Behind each motor of a spraying drone sits its speed controller, a bare circuit board. It needs a housing that keeps water out and heat moving. The board hangs in the housing, which is lowered onto a flat aluminium deck.

Heights are from the deck, lengths and widths from the housing's centre.

- Board: 118 x 50 x 1.6 mm, top face at 11 mm, M3 screws at 62 x 42 mm.
- On top of it, the transistors' heat pad: 46 x 46 mm, 3 mm high, in the middle. Capacitors near both ends reach 21 mm.
- Deck: 58 mm wide, with ears that have M3 threads at 0 and ±48 mm along and ±33 mm across.
- A 1 mm rubber gasket lies on the deck and should be squeezed by a fifth.
- Three motor leads leave at one end along a channel in the deck, 30.4 mm wide and 4 mm deep. The rubber block round them is 30.8 mm wide and 10.2 mm high when free; it stands in the channel and should be squeezed down to 5 mm above the deck.
- 40 A in hover, 115 A for seconds; the propeller blows on it.
- Hosed down daily. 800 a year.

Heat leaves through one 46 mm square, so the housing itself is the heat sink. I mill it from 6061-T6 plate, as 800 a year hardly repay a casting tool, and machined faces suit both the heat pad and the gasket.

The roof touches the pad at 14 mm and is 2 mm thick there. Above it stand nine fins, 1.8 mm thick and 8 mm high, cut right across the housing with one slotting tool. They cover only the pad. Towards the ends the top stays closed, and the inside is hollowed up to 22 mm to clear the capacitors.

The walls are 2 mm and press on the gasket along the deck's edge. Six feet, one at each ear, stand 0.8 mm proud and land on the deck. The screws can then be tightened hard, and the rubber is always squeezed to 0.8 mm. The board screws into blind holes, so no thread opens to the outside. A notch in one end wall takes the rubber block.

CAD program (FreeCAD, mm):

```python
"""Controller housing. The deck lies at z = 31, and the housing's centre at x = -130, y = 0."""

import FreeCAD as App
import Part
from FreeCAD import Vector
from math import sin, tan

PITCH = {3: 0.5, 4: 0.7, 5: 0.8, 6: 1.0, 8: 1.25}  # ISO 261 coarse threads
CORE = {3: 2.5, 4: 3.3, 5: 4.2, 6: 5.0, 8: 6.8}


def oblong(x0, y0, x1, y1, r=0):
    return [(x0, y0, r), (x1, y0, r), (x1, y1, r), (x0, y1, r)]


def both_sides(half):
    return [*half, *[(-p[0], *p[1:]) for p in reversed(half) if p[0]]]


DECK = 31
DECK_HALF = 38
CHANNEL_HALF = 15.2
ESC_SCREW_X = (-178, -130, -82)
ESC_SCREWS = [(x, y) for x in ESC_SCREW_X for y in (-33, 33)]
ESC_FROM, ESC_TO, ESC_HALF, ESC_WALL, ESC_FOOT, ESC_EAR, ESC_ROOF, ESC_TOP, ESC_EDGE, FIN_GAP, FIN_PITCH, FINS = -194, -66, 29, 2, 31.8, 36, 45, 55, 1.5, 3.4, 5.2, 9
ESC_MIDDLE, ESC_SEAT, ESC_PAD_HALF = (ESC_FROM + ESC_TO) / 2, 42, 26
ESC_BOARD_SCREWS = [(ESC_MIDDLE + x, y) for x in (-31, 31) for y in (-21, 21)]


def rounds(corners):
    """For each corner (x, y, radius): where its round begins, its middle and its end."""
    for before, here, after in zip([corners[-1], *corners], corners, [*corners[1:], corners[0]]):
        p, r = Vector(here[0], here[1], 0), here[2]
        if not r:
            yield (p,)
            continue
        a = (Vector(before[0], before[1], 0) - p).normalize()
        b = (Vector(after[0], after[1], 0) - p).normalize()
        half = a.getAngle(b) / 2
        yield (p + a * (r / tan(half)), p + (a + b).normalize() * (r / sin(half) - r), p + b * (r / tan(half)))


def outline(corners):
    ends, edges = list(rounds(corners)), []
    for here, after in zip(ends, [*ends[1:], ends[0]]):
        if len(here) > 1:
            edges.append(Part.Arc(*here).toShape())
        if (after[0] - here[-1]).Length > 1e-6:
            edges.append(Part.LineSegment(here[-1], after[0]).toShape())
    return Part.Face(Part.Wire(edges))


def prism(corners, start, end):
    return outline(corners).translated(Vector(0, 0, start)).extrude(Vector(0, 0, end - start))


def barrel(d, start, end, at):
    return [Part.makeCylinder(d / 2, end - start, Vector(x, y, start)) for x, y in at]


ESC_STUD = 6  # six feet seat on the deck and leave the gasket squeezed by a fifth
ESC_PLAN = oblong(ESC_FROM, -ESC_HALF, ESC_TO, ESC_HALF, 8)
ESC_ROOM = (ESC_TO - ESC_MIDDLE - ESC_WALL, ESC_HALF - ESC_WALL)
ESC_CHAMBER = both_sides([(16, ESC_PAD_HALF + 2, 5), (16, 35, 1.5), (ESC_ROOM[1], 35, 5), (ESC_ROOM[1], ESC_ROOM[0], 6)])  # for the capacitors: across, and along from the middle
FIN_GAPS = [ESC_MIDDLE + (k - FINS / 2) * FIN_PITCH for k in range(FINS + 1)]

body = prism(ESC_PLAN, ESC_FOOT, ESC_TOP)
body = body.makeChamfer(ESC_EDGE, [e for e in body.Edges if e.CenterOfMass.z > ESC_TOP - 0.01])

ears = []
for x, y in ESC_SCREWS:
    s = 1 if y > 0 else -1
    ears.append(prism([(x + dx, s * dy, r) for dx, dy, r in both_sides([(10, 20, 0), (10, ESC_HALF, 0), (5, ESC_HALF, 3.3), (5, 37.5, 4.5)])], ESC_FOOT, ESC_EAR))
body = body.multiFuse(ears).removeSplitter()
body = body.multiFuse(barrel(ESC_STUD, DECK, ESC_FOOT, ESC_SCREWS)).removeSplitter()

for x in FIN_GAPS:
    body = body.cut(Part.makeBox(FIN_GAP, 2 * DECK_HALF, ESC_TOP - ESC_ROOF - ESC_WALL, Vector(x - FIN_GAP / 2, -DECK_HALF, ESC_ROOF + ESC_WALL)))
body = body.cut(prism(oblong(ESC_FROM + ESC_WALL, -ESC_ROOM[1], ESC_TO - ESC_WALL, ESC_ROOM[1], 8 - ESC_WALL), ESC_FOOT, ESC_SEAT))
body = body.cut(prism(oblong(ESC_MIDDLE - ESC_PAD_HALF, -ESC_ROOM[1], ESC_MIDDLE + ESC_PAD_HALF, ESC_ROOM[1], 5), ESC_SEAT, ESC_ROOF))
for s in (1, -1):
    body = body.cut(prism([(ESC_MIDDLE + s * x, y, r) for y, x, r in ESC_CHAMBER], ESC_SEAT, ESC_TOP - ESC_WALL))
body = body.cut(Part.makeBox(10, 2 * CHANNEL_HALF, ESC_EAR - DECK, Vector(ESC_TO - 10, -CHANNEL_HALF, DECK)))  # for the phase grommet

for hole in barrel(3.4, DECK, ESC_EAR, ESC_SCREWS):
    body = body.cut(hole)

# blind (tapped to depth)
d, depth = 3, 8
r, deep = CORE[d] / 2, depth + 3 * PITCH[d]
for x, y in ESC_BOARD_SCREWS:
    body = body.cut(Part.makeCylinder(d / 2, depth, Vector(x, y, ESC_SEAT)))
    body = body.cut(Part.makeCylinder(r, deep, Vector(x, y, ESC_SEAT)))
    body = body.cut(Part.makeCone(r, 0, 0.6 * r, Vector(x, y, ESC_SEAT + deep)))

result = body.removeSplitter()
Part.show(result)
```
